- Covers and seals the twelve screws that join the housing of a robot's lifting joint to its upper arm.
- It lies in a groove: floor Ø144, 14.5 mm wide, between two rims of Ø148. It must pass over one rim to get there.
- The screws' M5 countersunk heads lie 0.3 mm under the floor.
- A slot in the floor, 3.03 mm wide and 5 mm deep, runs 6.5 mm in from one side of the groove. A pin fills it from 1.5 to 4.5 mm; the rest is free to stop the cover from turning.
- It may stand up to 2 mm above the rims.
- The joint under it does not turn. Splashes and dust, IP54.
- It must come off by hand for repair and go back on.
- 500 needed each year.

The cover has to stretch over a rim, grip and seal, and come off again, so it is an endless elastic band. I mould it in TPU.

The bore is Ø142.3, which leaves 1.2% of stretch on the Ø144 floor. That holds it without screws or glue. Passing the Ø148 rim takes about 4%. The band is 14.3 mm wide, so it drops into the groove with 0.2 mm of play.

It is moulded Ø148 outside, about 2.7 mm thick. Stretched on, it stands roughly 0.7 mm above the rims. The raised pointer on it adds another 0.7 mm, which makes about 1.4 mm of the 2 mm allowed.

A nib inside, 2.9 mm wide and 1.2 mm high, lies 4.7 to 6 mm from the edge. With the band's play it fits between the pin and the slot's end, and keeps the band from creeping round. A raised pointer outside, at the same angle as the nib, shows the fitter where to set it.

CAD program (CadQuery, mm):

```python
"""Large collar."""

import math
import cadquery as cq

TURNING_GAP = 0.5
KEY_PIN = (3, 8)
ZERO_MARK = (3, 0.7, 5)  # width, height, length of the band's raised pointer
NECK, BAND = 144, 15
PORT = 148
DRAFT = 0.6
BAND_SEAM = 0.8
BAND_PLAY = 0.2
COLLAR_STRETCH = 0.012
NIB_Z, NIB_L, NIB_H = 4.7, 1.3, 1.2  # a band's nib lies in the key slot, behind the pin
LARGE_COLLAR = (NECK, BAND, PORT, COLLAR_STRETCH)


def band(neck, length, d, stretch):
    """An elastic band as moulded, with two fine seams across it. Stretched round a neck, it hides and seals the screws."""
    wide, bore = length - TURNING_GAP - BAND_PLAY, neck * (1 - stretch) / 2
    piece = (
        cq.Workplane("XZ")
        .polyline([(bore + 0.15, 0), (d / 2, 0), (d / 2 - 0.2, wide), (bore, wide)])
        .close()
        .revolve(360, (0, 0), (0, 1))
        .faces(">Z")
        .edges(cq.selectors.RadiusNthSelector(-1))
        .chamfer(0.4)
    )
    for side in (1, -1):
        seam = cq.Workplane("XY").center(side * d / 2, 0).polygon(4, BAND_SEAM).val()
        piece = piece.cut(cq.Workplane(obj=cq.Solid.extrudeLinear(seam, [], cq.Vector(-0.25 * side, 0, length))))

    nib_w, spread = KEY_PIN[0] - 0.1, 2 * NIB_L * math.tan(math.radians(DRAFT))
    nib = (
        cq.Workplane("XY", origin=(0, -bore, NIB_Z))
        .rect(nib_w, 2 * NIB_H)
        .workplane(offset=NIB_L)
        .rect(nib_w + spread, 2 * NIB_H + spread)
        .loft()
    )
    # a raised pointer over the nib
    pointer = (
        cq.Workplane("XY", origin=(0, -d / 2, 0))
        .rect(ZERO_MARK[0], 2 * ZERO_MARK[1])
        .extrude(ZERO_MARK[2], taper=2)
    )
    return piece.union(nib).union(pointer)


result = band(*LARGE_COLLAR)
```
